- Covers a cut cable end at the side of a cable connector and holds grease round it. Two per connector, 400,000 a year.
- Datum: the jaw's flat end face, on the centre line of a vertical T-slot.
- T-slot: 25.2 mm wide, 1.3 mm deep, with 1.4 mm undercuts that leave a 22.4 mm opening. It starts 4.5 mm above the datum, and the cap must stop on a ledge at 15.8 mm.
- Cables: a 17.5 mm one lies from 3.5 mm below to 1 mm above the datum as the jaws close; a 10 mm one from 7 mm below to 4 mm above.
- A separate soft seal sits in the mouth, 3 mm deep, and bears on the end face.
- It slides on and off by hand.
- Room outwards: 27 mm. Rain and sun.

The cable moves up and down but hardly sideways, so the cup is an oval, 34.5 x 22 mm outside. A 1.5 mm wall leaves 31.5 x 19 mm inside, and the 21.5 mm length gives 20 mm of depth for cable and grease. The 22 mm width passes the T-slot's opening with 0.2 mm a side.

The flange is 25 mm wide and 1.2 mm thick, for 0.1 mm of play in the slot. Above 15.8 mm it thickens to 2.2 mm, and this head lands on the ledge.

A rebate 0.6 mm deep and 3 mm long locates the soft seal in the mouth. Black PA6 is tough enough for the thin flange.

Inside and outside taper 0.5° the same way, so the wall stays even and the cap leaves a two-plate mould along the cable. The closed end has a sunk panel with a raised star and arrows.

The model, in OpenSCAD:

```openscad
// End cap. The cable runs along z, from the flange's back.

$fn = 96;

DRAFT = 0.5;
EDGE_R = 0.6;
RAIL_Z = 18.8;
GUIDE_W = 25.2;
GUIDE_T = 1.3;
CAP_W = 22;
CAP_H = 34.5;
CAP_L = 21.5;
CAP_Z = 3;
FLANGE_T = 2.2;
FLANGE_TOP = 19.3;
FLANGE_FOOT = -2;
FLANGE_R = 3;
PANEL_RIM = 1.2;
PANEL_DEPTH = 0.3;
STAR_R = 4.5;
STAR_ROOT = 1.2;
ARROW_L = 6;
ARROW_W = 1.5;
ARROW_HEAD = 3.5;
ARROW_OUT = 13;
ARROW_IN = 3;
CAP_WALL = 1.5;  // the cup is packed with grease
CAP_PLAY = 0.1;
REBATE_W = 0.6;
REBATE_L = 3;
eps = 0.01;

stop_y = RAIL_Z - CAP_Z;
flange_w = GUIDE_W - 2 * CAP_PLAY;

// An outline that is symmetric about its second axis.
function both_sides(half) =
    concat(half, [for (i = [len(half) - 1 : -1 : 0]) [-half[i][0], half[i][1]]]);

arrow = concat([[0, 0]], both_sides([
    [-ARROW_HEAD / 2, -ARROW_HEAD],
    [-ARROW_W / 2, -ARROW_HEAD],
    [-ARROW_W / 2, -ARROW_L]
]));

// Hull of the children at the centres of the cap's two round ends.
module oval_ends() {
    hull()
        for (s = [-1, 1])
            translate([0, s * (CAP_H - CAP_W) / 2]) children();
}

// The cap's outline at its mouth, so far inside its outer face.
module oval(inset) {
    oval_ends() circle(CAP_W / 2 - inset);
}

// Drafted cutter that opens the mouth.
module cavity(inset, depth) {
    r = CAP_W / 2 - inset;
    translate([0, 0, -eps])
        oval_ends()
            cylinder(h = depth + eps, r1 = r + eps * tan(DRAFT), r2 = r - depth * tan(DRAFT));
}

// Drafted body with a rounded edge at the closed end.
module body() {
    edge_z = CAP_L - EDGE_R;
    edge_x = CAP_W / 2 - edge_z * tan(DRAFT) - EDGE_R / cos(DRAFT);
    steps = 16;
    oval_ends()
        rotate_extrude()
            polygon(concat(
                [[0, 0], [CAP_W / 2, 0]],
                [for (i = [0 : steps])
                    let (a = DRAFT + (90 - DRAFT) * i / steps)
                    [edge_x + EDGE_R * cos(a), edge_z + EDGE_R * sin(a)]],
                [[0, CAP_L]]
            ));
}

// flange for the T-slot, with a thicker head that stops on the ledge
module flange() {
    steps = 24;
    translate([-flange_w / 2, FLANGE_FOOT, 0])
        cube([flange_w, stop_y - FLANGE_FOOT + eps, GUIDE_T - CAP_PLAY]);
    linear_extrude(FLANGE_T)
        polygon(both_sides(concat(
            [[-flange_w / 2, stop_y]],
            [for (i = [0 : steps])
                let (a = 180 - 90 * i / steps)
                [-flange_w / 2 + FLANGE_R + FLANGE_R * cos(a),
                 FLANGE_TOP - FLANGE_R + FLANGE_R * sin(a)]]
        )));
}

module star() {
    polygon([for (k = [0 : 7])
        (k % 2 == 0 ? STAR_ROOT : STAR_R) * [cos(45 * k), sin(45 * k)]]);
}

// sunk panel in the closed end, in which a star and four arrows stand
module panel() {
    translate([0, 0, CAP_L - PANEL_DEPTH])
        linear_extrude(PANEL_DEPTH + eps)
            difference() {
                oval(PANEL_RIM);
                star();
                for (a = [90, 270])
                    rotate(a) translate([ARROW_OUT, 0]) rotate(-90) polygon(arrow);
                for (a = [0, 180])
                    rotate(a) translate([ARROW_IN, 0]) rotate(90) polygon(arrow);
            }
}

difference() {
    union() {
        body();
        flange();
    }
    cavity(CAP_WALL, CAP_L - CAP_WALL);
    cavity(CAP_WALL - REBATE_W, REBATE_L);
    panel();
}
```
